- Purpose: guides one corner of a drone's battery as it is lowered in, and helps to hang the tray that it stands on. It serves two diagonally opposite corners; 600 a year.
- Datum: top edge of a cross member, on the battery's middle line. The member's face is 40 mm high.
- Battery: 172 mm wide, so its side is 86 mm from the datum. Its near face stands 3.5 mm from the member, and its sole is 165 mm down. Mass 7.2 kg.
- Tray: 172 mm wide. Its end flange hangs from 171 to 185 mm down, set back 3 mm from the member's face plane.
- A side beam stands 120 mm from the datum.
- Load: 141 N from the battery in a 2 g landing, shared by six uprights.
- Nothing may catch the battery on its way in. Outdoors, splashed.

A corner has to guide two faces, so I take 20 × 20 × 3 mm angle, 185 mm long, from the member's top to the flange's lower edge. Its 3 mm leg fills the step between member and tray and leaves 0.5 mm to the battery. The other leg stands 1 mm from the battery's side.

At the top both inner faces are milled back 2 mm at 30° to the upright, so a battery lowered a little askew finds its way in. That leaves 1 mm of metal at the tip.

Two M3 screws go into the cross member, 10 and 30 mm down. They are countersunk, since the battery slides over them. Two more hold the tray, 178 mm down. These go in from the outside, below the member, where their heads are free.

The load is only 24 N an upright, so guiding sets the section. 6063-T6 angle is sawn to length, milled and drilled in a jig.

The part in CadQuery (millimetres):

```python
"""Right upright. Z is up, from the ground under the drone; the datum lies at (-90, 0, 500)."""

import math
import cadquery as cq

ARM_Z = 480  # height of the cross member's centre line
BOX = 40
FRAME_TOP = ARM_Z + BOX / 2
UPRIGHT_W, UPRIGHT_T, UPRIGHT_X, UPRIGHT_LOW = 20, 3, 90, 315
UPRIGHT_LEAD = 2
LEAD_ANGLE = 30
UPRIGHT_TOP_X, UPRIGHT_TOP_Z, UPRIGHT_FOOT_X, UPRIGHT_FOOT_Z = 79, (470, 490), (74.5, 82), 322
LEAD_IN = 0.5
CLEAR = {3: 3.4, 4: 4.5, 5: 5.5, 6: 6.6}
SINK = {3: 6.72, 4: 8.96}  # ISO 10642


def tan(degrees):
    return math.tan(math.radians(degrees))


def lead_section(out):
    size = 2 * (UPRIGHT_W + out)
    return cq.Sketch().rect(size, size).vertices().fillet(LEAD_IN + out)


def make_right_upright():
    w, t = UPRIGHT_W, UPRIGHT_T
    angle = (
        cq.Workplane("XY", origin=(0, 0, UPRIGHT_LOW))
        .polyline([(0, 0), (-w, 0), (-w, t), (-t, t), (-t, w), (0, w)])
        .close()
        .extrude(FRAME_TOP - UPRIGHT_LOW)
    )

    lead_height = UPRIGHT_LEAD / tan(LEAD_ANGLE)
    lead = (
        cq.Workplane("XY", origin=(-(w + t), w + t, FRAME_TOP - lead_height))
        .placeSketch(
            lead_section(0),
            lead_section(UPRIGHT_LEAD).moved(cq.Location(cq.Vector(0, 0, lead_height))),
        )
        .loft(ruled=True)
    )

    # The face that is screwed on lies in y = 0.
    return (
        angle.cut(lead)
        .copyWorkplane(cq.Workplane("ZX", origin=(0, t, 0)))
        .pushPoints([(z, UPRIGHT_TOP_X - UPRIGHT_X) for z in UPRIGHT_TOP_Z])
        .cskHole(CLEAR[3], SINK[3], 90)
        .pushPoints([(UPRIGHT_FOOT_Z, x - UPRIGHT_X) for x in UPRIGHT_FOOT_X])
        .hole(CLEAR[3])
    )


result = make_right_upright()
```
